Couples a small gearmotor to a torsion spring in a robot hand's tendon drive. Heights from the motor's mounting face:
- The shaft is 3 mm, ends at 6.5 mm, and has a flat 1 mm from its axis that starts at 2.5 mm.
- Two screw heads, 3.2 mm across, sit 5 mm from the axis and reach up to 3.3 mm.
- The spring's 1.8 mm wire has a straight leg that crosses the axis at 7.8 mm and runs 3.5 mm past it. Toward the coil the leg is straight for only 2.27 mm from the axis, then bends with a radius of 2.4 mm at the wire's centre. The coil above is 9.6 mm inside and tightens under load.
- Torque: up to 385 N mm, in one direction and down to zero. The spring must get no side force.
- The housing's bore is 14 mm, with a slot at one side for a key.
- 80 a year, fitted and removed by hand.

To turn the spring without pushing it sideways, the hub grips the leg on both sides of the axis. A fork 6 mm across with a 1.85 mm slot does this: 385 N mm becomes a pure couple of about 385 / 4.7 = 82 N at each end of the slot. The fork also stays well inside the coil.

With sharp corners, the spring doesn't drop into the fork. The slot then runs out to 2.85 mm from the axis, where the inside of the wire's bend already stands 0.12 mm off the straight; the slot leaves 0.025 mm a side, so the bend fouls the fork's corner by about 0.09 mm. So the four upright corners at the slot's ends have a 0.5 mm chamfer. The wire bears 2.35 mm from the axis on each side, where the bend is still less than 0.01 mm off the straight. The spool grips the spring's other leg in a fork with the same slot, so I ask its designer for the same 0.5 mm chamfer there.

I turn it from stainless 303 and mill the slot. The bore is broached with a flat, so the shape carries the torque and the set screw only keeps the hub in place. The hub stops on the step where the shaft's flat begins, which sets its height without measuring. The slot's floor is at 6.8 mm, above the shaft's end.

The set screw, M2 × 3, needs wall, so the middle is 9 mm across from 3.6 to 6.6 mm. Below that the hub narrows to 6 mm and passes between the motor's screw heads.

CAD program (CadQuery, mm):

```python
"""Hub. Its flatted bore carries the torque, and stops on the step at the end of the shaft's flat."""

import math
import cadquery as cq

SHAFT_D = 3
SHAFT_FLAT = 1
FLAT_Z = 2.5
WIRE_D = 1.8
SPRING_Z = 10
LEG_Z = 2.2
LEG_SLOT = 2
FORK_GAP = WIRE_D + 0.05
HUB_SLOT = (SPRING_Z - LEG_Z - LEG_SLOT / 2, SPRING_Z - LEG_Z + LEG_SLOT / 2)
FORK_D, HUB_D, HUB_BODY, HUB_SET, HUB_PLAY = 6, 9, (3.6, 6.6), (2, 3), 0.02
FORK_GRIP = 2.35  # the slot's walls are straight so far from the axis; chamfers beyond clear the bend of the spring's leg


def hub_profile():
    fork, body, (low, high), top = FORK_D / 2, HUB_D / 2, HUB_BODY, HUB_SLOT[1]
    return [(fork, FLAT_Z), (fork, low), (body, low), (body, high), (fork, high), (fork, top - 0.2), (fork - 0.2, top)]


def shaft_bore():
    """Fits a gearhead's shaft, with its flat toward -y."""
    r = (SHAFT_D + HUB_PLAY) / 2
    flat = -SHAFT_FLAT - HUB_PLAY / 2
    half = math.sqrt(r**2 - flat**2)
    return (
        cq.Workplane("XY", origin=(0, 0, FLAT_Z))
        .moveTo(-half, flat)
        .lineTo(half, flat)
        .threePointArc((0, r), (-half, flat))
        .close()
        .extrude(HUB_SLOT[1] - FLAT_Z)
    )


hub = (
    cq.Workplane("XZ")
    .polyline([(0, FLAT_Z), *hub_profile(), (0, HUB_SLOT[1])])
    .close()
    .revolve(360, (0, 0), (0, 1))
    .cut(shaft_bore())
)

slot_plane = cq.Workplane("XY", origin=(0, 0, HUB_SLOT[0]))
hub = hub.cut(slot_plane.rect(HUB_D, FORK_GAP).extrude(LEG_SLOT))
apex = FORK_GRIP - FORK_GAP / 2  # where the 45 degree chamfers of one end would meet
for side in (-1, 1):
    hub = hub.cut(
        slot_plane.polyline([(side * apex, 0), (side * (apex + HUB_D), HUB_D), (side * (apex + HUB_D), -HUB_D)])
        .close()
        .extrude(LEG_SLOT)
    )

hub = hub.cut(cq.Workplane("XZ").center(0, sum(HUB_BODY) / 2).circle(HUB_SET[0] / 2).extrude(HUB_D))

result = hub
```
